In a servo's gear train this wheel turns at 600 rpm around a fixed tower and passes 0.22 N m to the pinion above it, in grease. Heights count from the wheel's lowest plane, which runs 0.3 mm above another wheel: the tower is 9.4 mm across up to 1.8 and 5.6 mm up to 5.0, with a 0.2 mm shim on top, and the pinion's knurled spigot, 4.53 mm across, reaches from 5.2 to 8.4. The driver, 13.6 mm away and toothed up to 2.6, has 12 teeth of module 0.4 and 20°, shifted by +0.4, for a ratio of 4.67:1; at the same distance a 9.5 mm pinion turns from 2.8 up. The need is 15,000 a year.

The drive arrives at the foot of the tower and leaves above it, so the wheel has to be a bell. Its 10.2 mm bore clears the tower by 0.4 mm all round. It is 5.2 mm deep, level with the top of the shim, and a hub 3.2 mm long closes it.

The rim has 56 teeth, shifted by -0.4 to keep the 13.6 mm centres. At stall they carry 0.22 N m / 11.2 mm = 20 N, which a 2.5 mm face in free-cutting brass takes easily. The bell is 12.6 mm outside, a wall of 1.2 mm, and stays 2.5 mm clear of the neighbouring pinion.

The 4.5 mm bore is pressed on the knurled spigot. Spread over that surface, the torque is about 2 MPa of shear. The bell is bored from the end of the bar, the hub is turned in soft jaws, and the rim is hobbed last.

The model, in CadQuery:

```python
"""Second wheel. A bell that turns over the deck's tower"""

import math
import cadquery as cq

LEAD = 0.3  # lead-in chamfers
PRESSURE_ANGLE = 20
MOST_TIP_SHIFT = 0.45  # tips are turned no higher, so that they keep their land
SECOND_WHEEL = (0.4, 56, -0.4, 0.08)
SECOND_FACE = 2.5
BELL_D, BELL_BORE, BELL_DEPTH, BELL_HUB = 12.6, 10.2, 5.2, 3.2
SECOND_SPIGOT_D = 4.5
GEAR_CHAMFER = 0.15


def tan(degrees):
    return math.tan(math.radians(degrees))


def turned(*corners):
    """A half section through (diameter, height) corners, revolved about z."""
    section = cq.Workplane("XZ").polyline([(d / 2, z) for d, z in corners]).close()
    return section.revolve(360, (0, 0, 0), (0, 1, 0))


def tip_d(gear):
    module, count, shift, _ = gear
    return module * (count + 2 + 2 * min(shift, MOST_TIP_SHIFT))


def tooth_gaps(gear, face):
    """The gaps of an involute spur gear that has a tooth on +x."""
    module, count, shift, backlash = gear
    pitch = module * count / 2
    base = pitch * math.cos(math.radians(PRESSURE_ANGLE))
    root, past_tip = pitch - module * (1.25 - shift), tip_d(gear) / 2 + 0.1 * module

    def involute(r):
        angle = math.acos(min(base / r, 1))
        return math.tan(angle) - angle

    def point(r, side):
        half_tooth = (module * (math.pi / 2 + 2 * shift * tan(PRESSURE_ANGLE)) - backlash) / (2 * pitch) + involute(pitch) - involute(r)
        angle = side * (math.pi / count - half_tooth)
        return r * math.cos(angle), r * math.sin(angle)

    flank = [root + (past_tip - root) * (k / 4) ** 1.5 for k in range(5)]
    gap = (
        cq.Workplane("XY")
        .spline([point(r, -1) for r in flank])
        .threePointArc((past_tip, 0), point(past_tip, 1))
        .spline([point(r, 1) for r in reversed(flank[:-1])], includeCurrent=True)
        .threePointArc((root, 0), point(root, -1))
        .close()
        .extrude(face)
        .val()
    )
    return cq.Workplane("XY").polarArray(0, 180 / count, 360, count).eachpoint(lambda loc: gap.moved(loc))


tip, c, bore, top = tip_d(SECOND_WHEEL), GEAR_CHAMFER, SECOND_SPIGOT_D, BELL_DEPTH + BELL_HUB
wheel = turned(
    (BELL_BORE + 2 * c, 0), (tip - 2 * c, 0), (tip, c), (tip, SECOND_FACE - c), (tip - 2 * c, SECOND_FACE), (BELL_D, SECOND_FACE),
    (BELL_D, top - LEAD), (BELL_D - 2 * LEAD, top), (bore + 2 * c, top), (bore, top - c), (bore, BELL_DEPTH), (BELL_BORE, BELL_DEPTH), (BELL_BORE, c),
)

result = wheel.cut(tooth_gaps(SECOND_WHEEL, SECOND_FACE))
```
